Design the cover that closes the underside of a small servo and keeps its contents in place. z is up from the seam with the body, x from the body's centre.
- Body at the seam: 39.6 × 19.6 mm outside, 37.5 × 17.5 mm inside; the cover must locate in it.
- Four 2 mm screws at ±17.9, ±7.9 mm, heads 3.8 mm across, head undersides at z = -4.5.
- Motor at x = 9.4: rear face z = -2.3, with a 5 mm boss 1 mm high. It needs backing, with 0.2 mm clear. Two tags, 1.6 mm wide, stand 1.2 mm off the rear face at y = ±5.6; their 1 mm wires run off toward -x.
- Circuit board, 17 mm wide: underside z = 3, held from above by ledges at x = -13.5 and -6.5, beyond y = ±7.5. It may lift off them by 0.15 mm.
- Lead relief through the wall at -x: neck 5.4 × 2.7 mm, centred at z = -2.1. Just inside the wall it widens to 7.8 mm, 1.6 mm thick, from z = -3.45 to 0.45. The body presses on the neck from above, down to z = -0.9.
- Room below the seam: 9 mm.
- Indoor use; 100,000 a year.

The cover holds board and motor by backing them from below, so its posts, lugs and ring stand up from one floor and draw straight out of a mould. It is PA6-GF30, 5 mm deep with a 1.2 mm floor.

Four posts rise beside the walls to 0.15 mm under the board and trap it against the ledges. With four short lugs at the ends they also locate the cover. All eight have 0.05 mm of play and taper by 3°, so they find their way in. A ring of 5.8 mm bore surrounds the motor's rear boss and stops 0.2 mm short of the can, so the cover closes on its rim and not on the motor.

The lead's notch is 5.4 mm wide with its floor at z = -3.3. Against the body's edge at -0.9 that leaves 2.4 mm for a 2.7 mm neck, which squeezes the relief tight. The screw heads sit in seats 0.5 mm deep, open to the corners.

CAD program (FreeCAD, mm):

```python
"""Bottom cover. Here z is up from its underside, so the seam with the body lies at z = 5."""

import math
import FreeCAD as App
import Part
from FreeCAD import Vector

LENGTH = 40
WIDTH = 20
CORNER_R = 1
DRAFT = 0.5
LOWER_SEAM, UPPER_SEAM = 5, 25.6
INSIDE_R = 0.3
FLOOR, BOTTOM_R = 1.2, 0.5  # floor thickness
SCREW_HEAD_D = 3.8
SCREW_X, SCREW_Y, SCREW_SEAT = 17.9, 7.9, 0.5
SCREW_CLEAR = 2.2
SCREW_BOSS_R = 2.05


class Teeth:
    """An involute toothing."""

    def __init__(self, module, count):
        self.module = module
        self.count = count

    @property
    def pitch_r(self):
        return self.module * self.count / 2


FINE_PINION, WHEEL_1 = Teeth(0.3, 12), Teeth(0.3, 48)
PINION_3, OUTPUT_WHEEL = Teeth(0.4, 12), Teeth(0.4, 40)
OUTPUT_X = -10
CENTRE_X = OUTPUT_X + OUTPUT_WHEEL.pitch_r + PINION_3.pitch_r
FAR_X = CENTRE_X + WHEEL_1.pitch_r + FINE_PINION.pitch_r
END_PLAY = 0.2
DECK_UNDER = 22.7
ROOM_INSET = 1.4  # at the deck
LEDGE_XS, LEDGE_T, LEDGE_Y = (-13.5, -6.5), 1, 7.5
LUG_Y, LUG_H, LUG_PLAY, LUG_TAPER = 4.6, 1.2, 0.05, 3  # play and lead-in of the cover's lugs and posts
MOTOR_L = 20
MOTOR_BOSS_D = 5
MOTOR_REAR = DECK_UNDER - MOTOR_L
BOARD_T = 1
BOARD_Z = 9
BOARD_PLAY = 0.15
RELIEF_Z = 2.9
GROOVE_W = 5.4
NOTCH_H = 2.4
SLOPE = math.tan(math.radians(DRAFT))
SCREWS = [(x, y) for x in (-SCREW_X, SCREW_X) for y in (-SCREW_Y, SCREW_Y)]


def taper_at(z):
    """How far the outer wall has drawn in from the upper seam."""
    return abs(z - UPPER_SEAM) * SLOPE


def rounded(points, radii):
    """A closed outline with square corners, each rounded to its radius."""
    arcs = []
    for i, (p, r) in enumerate(zip(points, radii)):
        u = (points[i - 1] - p).normalize()
        v = (points[(i + 1) % len(points)] - p).normalize()
        arcs.append((p + u * r, p + (u + v) * (r * (1 - math.sqrt(0.5))), p + v * r))
    edges = []
    for i, (start, middle, end) in enumerate(arcs):
        edges.append(Part.Arc(start, middle, end).toShape())
        edges.append(Part.makeLine(end, arcs[(i + 1) % len(arcs)][0]))
    return Part.Wire(edges)


def corners(x, y, z, length, width):
    return [Vector(x + i * length / 2, y + j * width / 2, z) for i, j in ((-1, -1), (1, -1), (1, 1), (-1, 1))]


def case_plan(z, inset):
    """The outline of the case, set in all round."""
    return rounded(corners(0, 0, z, LENGTH - 2 * inset, WIDTH - 2 * inset), [max(CORNER_R - inset, 0.6)] * 4)


def room_plan(z, inset, boss_r, corner_r):
    """The room inside the walls, between the four screw bosses."""
    x1, y1 = LENGTH / 2 - inset, WIDTH / 2 - inset
    x2, y2 = SCREW_X - boss_r, SCREW_Y - boss_r
    points = [
        (x1, -y2), (x1, y2), (x2, y2),
        (x2, y1), (-x2, y1), (-x2, y2),
        (-x1, y2), (-x1, -y2), (-x2, -y2),
        (-x2, -y1), (x2, -y1), (x2, -y2),
    ]
    return rounded([Vector(x, y, z) for x, y in points], [corner_r, corner_r, boss_r] * 4)


def patch(x, y, z, length, width):
    points = corners(x, y, z, length, width)
    return Part.makePolygon(points + points[:1])


def drafted(x, y, z, length, width, height, angle=DRAFT):
    """A block drawn up from its patch, narrowing as it goes."""
    draw = height * math.tan(math.radians(angle))
    top = patch(x, y, z + height, length - 2 * draw, width - 2 * draw)
    return Part.makeLoft([patch(x, y, z, length, width), top], True, True)


def round_bottom(shape, z, radius):
    return shape.makeFillet(radius, [e for e in shape.Edges if e.CenterOfMass.z < z + 0.01])


outer = taper_at(LOWER_SEAM)
inner = ROOM_INSET - (DECK_UNDER - LOWER_SEAM) * SLOPE

cover = Part.makeLoft([case_plan(LOWER_SEAM, outer), case_plan(0, taper_at(0))], True, True)
cover = round_bottom(cover, 0, BOTTOM_R)

# drafted room with the corners of its floor rounded
draw = (LOWER_SEAM - FLOOR) * SLOPE
room = Part.makeLoft([
    room_plan(LOWER_SEAM, inner, SCREW_BOSS_R, 2 * INSIDE_R),
    room_plan(FLOOR, inner + draw, SCREW_BOSS_R + draw, 2 * INSIDE_R - draw),
], True, True)
cover = cover.cut(round_bottom(room, FLOOR, INSIDE_R))

# seats of the screw heads, open to the corners
seat_r = SCREW_HEAD_D / 2 + 0.15
for x, y in SCREWS:
    seat = rounded(
        corners(x + math.copysign(seat_r, x), y + math.copysign(seat_r, y), 0, 4 * seat_r, 4 * seat_r),
        [seat_r] * 4,
    )
    cover = cover.cut(Part.Face(seat).extrude(Vector(0, 0, SCREW_SEAT)))
for x, y in SCREWS:
    cover = cover.cut(Part.makeCone(SCREW_CLEAR / 2 - 0.03, SCREW_CLEAR / 2 + 0.03, LOWER_SEAM, Vector(x, y, 0)))

# notch for the strain relief
notch_corner = Vector(-LENGTH / 2 - 2, -GROOVE_W / 2, RELIEF_Z - NOTCH_H / 2)
cover = cover.cut(Part.makeBox(4, GROOVE_W, LOWER_SEAM, notch_corner))

# posts that keep the board on its ledges, and lugs that locate the cover
wall_x, wall_y = LENGTH / 2 - inner + 0.02, WIDTH / 2 - inner + 0.1
post_w, post_top = LEDGE_T + 0.1, BOARD_Z - BOARD_T - BOARD_PLAY
for side in (-1, 1):
    for x in LEDGE_XS:
        cover = cover.fuse(drafted(x, side * (LEDGE_Y + wall_y) / 2, FLOOR, LEDGE_T + 0.2, wall_y - LEDGE_Y, LOWER_SEAM - FLOOR))
        cover = cover.fuse(drafted(x, side * (WIDTH / 2 - inner - LUG_PLAY - post_w / 2), LOWER_SEAM, post_w, post_w, post_top - LOWER_SEAM, LUG_TAPER))
    for end in (-1, 1):
        cover = cover.fuse(drafted(end * (wall_x - LEDGE_T / 2), side * LUG_Y, FLOOR, LEDGE_T + 0.2, LEDGE_T + 0.2, LOWER_SEAM - FLOOR))
        cover = cover.fuse(drafted(end * (LENGTH / 2 - inner - LUG_PLAY - LEDGE_T / 2), side * LUG_Y, LOWER_SEAM, LEDGE_T, LEDGE_T, LUG_H, LUG_TAPER))

# ring that backs the motor
ring_h = MOTOR_REAR - END_PLAY - FLOOR
ring_draw = ring_h * math.tan(math.radians(1))
ring_r, bore_r = MOTOR_BOSS_D / 2 + 1.4, MOTOR_BOSS_D / 2 + 0.4
ring_base = Vector(FAR_X, 0, FLOOR)
ring = Part.makeCone(ring_r, ring_r - ring_draw, ring_h, ring_base)
ring = ring.cut(Part.makeCone(bore_r, bore_r + ring_draw, ring_h, ring_base))
cover = cover.fuse(ring).removeSplitter()

result = cover
Part.show(result)
```
